Light for measuring a wafer's edge leaves the sensor's lower housing through a narrow slot, which must be closed by glass. We need the part that forms the slot and holds the glass.

Datum: the beam's middle on the floor of a channel in the housing's top, x toward the wafer's axis, z up.
- Channel: 15 mm wide. In its floor are a 33 x 5 mm light opening, centred on the beam, and a round-ended groove 42 x 5.5 mm, 3.4 deep, centred on x -4. A 2.4 mm screw hole comes up from below at x -22.
- Let through a strip 2 mm wide, for a detector that reads 28.7 mm along x.
- Window: 32 x 4 x 1 mm, not to stand proud.
- A post stands at x -25.8, and the housing ends at x 21.
- Rotor fingers sweep past at z 7.4 and need 3 mm of air.
- No stray reflections. Wiped with alcohol.
- 150 a year.

The passing fingers and their 3 mm of air leave 4.4 mm above the channel's floor. The bar is 4 mm high, 7.5 wide and 45.6 long, and covers both the light opening and the groove. It is milled from 6061-T6 and black anodised, since light grazes the walls of its slot.

A tongue underneath, 41.9 x 5.4 x 3 mm, drops into the groove and sets the bar's position and direction. The groove is 0.4 mm deeper, so the bar rests on its own underside.

The tongue also gives the fixing screw its depth. The M2 thread, with its tap drill, goes 5.6 mm deep, and would break through a bar of 4 mm alone. Coming from below, it leaves the top smooth for wiping.

The slot is 30 x 2 mm, a little longer than the detector's 28.7. The glass lies in a recess 1.2 mm deep, on ledges about 1 mm wide. The recess is 2.4 mm longer than the glass, so its round corners stay clear of it.

The recess is 0.2 mm deeper than the glass is thick. In one of 1 mm, a glass 0.1 mm over its nominal thickness, a usual tolerance, would stand 0.1 mm proud, and any cement under it would add to that. At 1.2 mm, such a glass still has 0.1 mm for its cement.

The part in build123d (millimetres):

```python
"""Aperture bar. x = 0 is the beam's middle, z = 0 the floor of the housing's channel."""

from build123d import *

FIT = 0.04  # comes off each side of the tongue
PITCH = {2: 0.4, 2.5: 0.45, 3: 0.5, 4: 0.7, 5: 0.8, 8: 1.25}
AXIS_X = 65.5
WAFER_D = 300
BEAM_X = AXIS_X - WAFER_D / 2
POST_X = (-128.5, -110.3)
BEAM_L = 30
BAR_X, BAR_W, BAR_H, BAR_NOSE, APERTURE_W = (POST_X[1] + 0.2, -64.5), 7.5, 4, 1.5, 2
WINDOW_L, WINDOW_W, WINDOW_T = 32, 4, 1
WINDOW_ROOM = 0.2  # for the cement, and a glass up to 0.1 over its thickness
TONGUE_X = -88.5
TONGUE_L = 42
TONGUE_W = 5.5
TONGUE_H = 3
BAR_SCREW_X = -106.5
UP = (0, 0, 1)
DOWN = (0, 0, -1)
RIGHT = (1, 0, 0)
BACK = (0, 1, 0)
HANGS = (Align.CENTER, Align.CENTER, Align.MAX)


def at(x, y, z, way=UP):
    """A place whose z axis points the given way."""
    return Location(Plane((x, y, z), x_dir=BACK if way[0] else RIGHT, z_dir=way))


def drill(places, d, depth):
    with Locations(*places):
        Cylinder(d / 2, depth, align=HANGS, mode=Mode.SUBTRACT)


def tap(places, d, depth):
    """Blind threads; the tap drill goes three pitches deeper."""
    drill(places, d, depth)
    drill(places, d - PITCH[d], depth + 3 * PITCH[d])


def pad(x, y, z, length, width, radius):
    """A level rectangle with round corners."""
    with BuildSketch(Plane.XY.offset(z)) as sketch:
        with Locations((x, y)):
            if 2 * radius == width:
                SlotOverall(length, width)
            else:
                RectangleRounded(length, width, radius)
    return sketch.sketch


x0, x1 = (x - BEAM_X for x in BAR_X)
with BuildPart() as part:
    with BuildSketch(Plane.XZ):
        Polygon((x0, 0), (x1, 0), (x1, BAR_H - BAR_NOSE), (x1 - BAR_NOSE, BAR_H), (x0, BAR_H), align=None)
    extrude(amount=BAR_W / 2, both=True)
    width = TONGUE_W - 2 * FIT
    extrude(pad(TONGUE_X - BEAM_X, 0, 0, TONGUE_L - 2 * FIT, width, width / 2), -TONGUE_H)
    tap([at(BAR_SCREW_X - BEAM_X, 0, -TONGUE_H, DOWN)], 2, 4.4)
    extrude(pad(0, 0, -TONGUE_H, BEAM_L, APERTURE_W, APERTURE_W / 2), TONGUE_H + BAR_H, mode=Mode.SUBTRACT)
    extrude(pad(0, 0, BAR_H, WINDOW_L + 2.4, WINDOW_W + 0.1, 1.2), -(WINDOW_T + WINDOW_ROOM), mode=Mode.SUBTRACT)

result = part.part
```
